A folding arm must snap firmly open and shut, let go at about 0.1 N·m, and not rattle at either stop. You design the sliding cam that does it.

Datum: the jaw's upper face, on the axis of a fixed 4 mm pin. The jaw has two 90° grooves across the axis, 1.05 deep at the point. Each lies along the arm as it would point 5° past one of its stops, which are about 117° apart.

The arm's knuckle turns round the pin. Its bore is 8.1 mm, with two opposite keyways square to the arm, 2.65 wide, out to radius 5.15 and up to 4.5 above the jaw, and its roof is 8.6 above the jaw. A coil spring, 6.6 outside, 8.7 free and 6.9 N/mm, presses the cam down from that roof; about 20 N suits it. A snap ring of 4.8 mm outside diameter sits on the pin from 0.1 to 0.9 above the jaw.

Greased, worked by hand, 200,000 a year.

The cam slides under load every time the arm moves, so I choose acetal, which has low friction and wears well. At 200,000 a year it is a moulded part.

A ridge with 45° flanks crosses the underside, 1 mm high with a flat tip. Since the groove lies 5° past the stop, the ridge can't reach the bottom. It rests on one flank, 0.49 mm up, and keeps pushing the arm onto its stop. That is what ends the rattle.

The body is 2.2 mm thick. This leaves the spring 5.9 mm at rest, for 19 N, and 23 N as the ridge climbs out. Ridge and groove cross at a slight angle, so they touch at the ridge's outer ends, at 3.9 mm radius. The arm turns the cam by its keys, about 4.5 mm out, and their drag adds to the spring's force as the cam rises. With a friction of 0.2, letting go takes 23 × 3.9 × 1.5 = 135 N·mm without that drag and 135 / (1 − 0.2 × 3.9 × 1.5 / 4.5) = 182 N·mm with it, nearly twice the 0.1 N·m asked for. With 0.1, which grease can give, it takes 23 × 3.9 × 1.22 = 110 N·mm without the drag and 110 / (1 − 0.1 × 3.9 × 1.22 / 4.5) = 123 N·mm with it. The cam therefore relies on its grease, and as drawn it still holds nearly a quarter too hard. Its body must come down to 1.8 mm. The spring then gives 16.5 N at rest and 20 N as the ridge climbs out, and letting go takes 20 × 3.9 × 1.22 / 0.89 = 107 N·mm with grease.

Two keys, 2.4 mm wide and reaching to radius 4.9, make the cam turn with the arm yet slide freely. A 5.2 mm recess underneath clears the snap ring.

The model, in FreeCAD:

```python
"""Hinge cam. z is up from the underside of its body, which rests 0.49 above the jaw; x runs along the ridge and the arm."""

import math
import FreeCAD as App
import Part
from FreeCAD import Vector

PIN_D = 4
PIN_PLAY = 0.15
RING_ROOM = (5.2, 0.7)
CAM_R = 3.9
CAM_H = 2.2
KEY_W = 2.4
KEY_R = 4.9
RIDGE_H = 1.0
RIDGE_APEX = 1.2


def outline(z):
    """The round cam with its key across it, at level z."""
    x = KEY_W / 2
    y = math.sqrt(CAM_R**2 - x**2)
    right = Part.Arc(Vector(x, -y, z), Vector(CAM_R, 0, z), Vector(x, y, z)).toShape()
    back = Part.makePolygon([Vector(x, y, z), Vector(x, KEY_R, z), Vector(-x, KEY_R, z), Vector(-x, y, z)])
    left = Part.Arc(Vector(-x, y, z), Vector(-CAM_R, 0, z), Vector(-x, -y, z)).toShape()
    front = Part.makePolygon([Vector(-x, -y, z), Vector(-x, -KEY_R, z), Vector(x, -KEY_R, z), Vector(x, -y, z)])
    return Part.Face(Part.Wire(right.Edges + back.Edges + left.Edges + front.Edges))


def side_profile(length):
    """A prism along x: the body above z = 0, and under it a 90 degree ridge, point down, with its point cut off."""
    flat = RIDGE_APEX - RIDGE_H
    side, top = KEY_R + 1, CAM_H + 1
    section = [
        (-flat, -RIDGE_H), (flat, -RIDGE_H), (RIDGE_APEX, 0), (side, 0),
        (side, top), (-side, top), (-side, 0), (-RIDGE_APEX, 0),
    ]
    points = [Vector(-length / 2, y, z) for y, z in section]
    return Part.Face(Part.makePolygon(points + points[:1])).extrude(Vector(length, 0, 0))


cam = outline(-RIDGE_APEX).extrude(Vector(0, 0, RIDGE_APEX + CAM_H))
cam = cam.common(side_profile(3 * CAM_R))

top_edges = [e for e in cam.Edges if all(abs(v.Z - CAM_H) < 1e-4 for v in e.Vertexes)]
cam = cam.makeChamfer(0.3, top_edges)

cam = cam.cut(Part.makeCylinder((PIN_D + PIN_PLAY) / 2, RIDGE_APEX + CAM_H + 1, Vector(0, 0, -RIDGE_APEX)))
cam = cam.cut(Part.makeCylinder(RING_ROOM[0] / 2, RIDGE_APEX + RING_ROOM[1], Vector(0, 0, -RIDGE_APEX)))

result = cam
Part.show(result)
```
